Please design the fixed track for a sliding stop pin at a robot's waist. A dog on the turning arm pushes the pin one way or the other, and your part ends its travel.

Take the datum on the base casting's flat ledge, 152 behind the waist axis, with Y running sideways. The ledge is left as cast. The pin has a foot 40 across and 8 high that rests on the ledge, and a shank 20 across up to 44 high. It must slide freely and stop at Y = ±44, shank against metal. It must not lift out.

The dog sweeps past 25 above the ledge and hits the pin between there and its top, with up to 15.6 kN along Y. The ledge runs from 122 to 178 behind the axis, with the casting's wall on the inner side. You may tap the ledge.

It runs dry, under a cover. Volume is 300 a year.

A block with a stepped slot guides the pin, holds it down and stops it, so nothing else is needed. It is milled from C45 in two set-ups, one for each side of the step, and blackened.

From above the slot is 20.4 wide, with round ends that meet the shank at ±44. From below it is 41 wide and 10 deep for the foot. The foot still has 0.3 left when the shank stops, so the thick part of the block takes the blow. The lips over the foot are 12 thick. They keep the pin from tipping over, since the dog strikes it above the block.

The foot has 2 of height to spare between the ledge and the lips. A ledge left as cast can be out of flat by about 1 over the length of the block, so with 0.3 to spare, which would do on a milled ledge, the pin could jam. The price is that the pin leans by about 3 degrees when the dog drives it against the stop, and its top then goes about 1 further than the shank does at the top of the block.

At 22 high the block passes 3 under the dog. It is 48 wide, which clears the casting's wall, and 176 long. That leaves room beyond the slot for an M10 screw at each end, at ±76, with its head sunk.

The part in FreeCAD (millimetres):

```python
"""J1 stop guide."""

import FreeCAD as App
import Part
from FreeCAD import Vector

CLEARANCE = {3: 3.4, 4: 4.5, 5: 5.5, 6: 6.6, 8: 9, 10: 11, 12: 13.5, 16: 17.5, 20: 22}
COUNTERBORE = {4: 8, 5: 10, 6: 11, 8: 15, 10: 18, 12: 20, 16: 26, 20: 36}


def oblong(x, y, r, high):
    box = Part.makeBox(x[1] - x[0], y[1] - y[0], high, Vector(x[0], y[0], 0))
    corners = [e for e in box.Edges if e.BoundBox.ZLength > high / 2]
    return box.makeFillet(r, corners)


PIN_GUIDE, PIN_GUIDE_HIGH, PIN_TRAVEL, PIN_PLAY = ((-24, 24), (-88, 88), 6), 22, 44, 0.2
PIN_FOOT, PIN_SHANK = (40, 0, 8), (20, 8, 44)
FOOT_ROOM = 2  # over the pin's foot, which slides on a ledge left as cast
PIN_GUIDE_SCREWS = 152, 2, 10, 11  # across, count, size, grip


def pin_slot(across, z, high):
    r, y = across / 2, PIN_TRAVEL - PIN_PLAY
    a, b, c, d = Vector(r, -y, z), Vector(r, y, z), Vector(-r, y, z), Vector(-r, -y, z)
    outline = Part.Wire([
        Part.LineSegment(a, b).toShape(),
        Part.Arc(b, Vector(0, y + r, z), c).toShape(),
        Part.LineSegment(c, d).toShape(),
        Part.Arc(d, Vector(0, -y - r, z), a).toShape(),
    ])
    return Part.Face(outline).extrude(Vector(0, 0, high))


def make_j1_stop_guide():
    guide = oblong(*PIN_GUIDE, PIN_GUIDE_HIGH)

    shank_deep = PIN_GUIDE_HIGH - PIN_FOOT[2] + 1
    cutters = [
        pin_slot(PIN_SHANK[0] + 2 * PIN_PLAY, PIN_GUIDE_HIGH - shank_deep, shank_deep),
        pin_slot(PIN_FOOT[0] + 1, 0, PIN_FOOT[2] + FOOT_ROOM),
    ]

    across, count, size, grip = PIN_GUIDE_SCREWS
    for k in range(count):
        y = across / 2 - k * across
        cutters.append(Part.makeCylinder(CLEARANCE[size] / 2, PIN_GUIDE_HIGH, Vector(0, y, 0)))
        cutters.append(Part.makeCylinder(COUNTERBORE[size] / 2, PIN_GUIDE_HIGH - grip, Vector(0, y, grip)))

    for cutter in cutters:
        guide = guide.cut(cutter)
    return guide.removeSplitter()


result = make_j1_stop_guide()
Part.show(result)
```
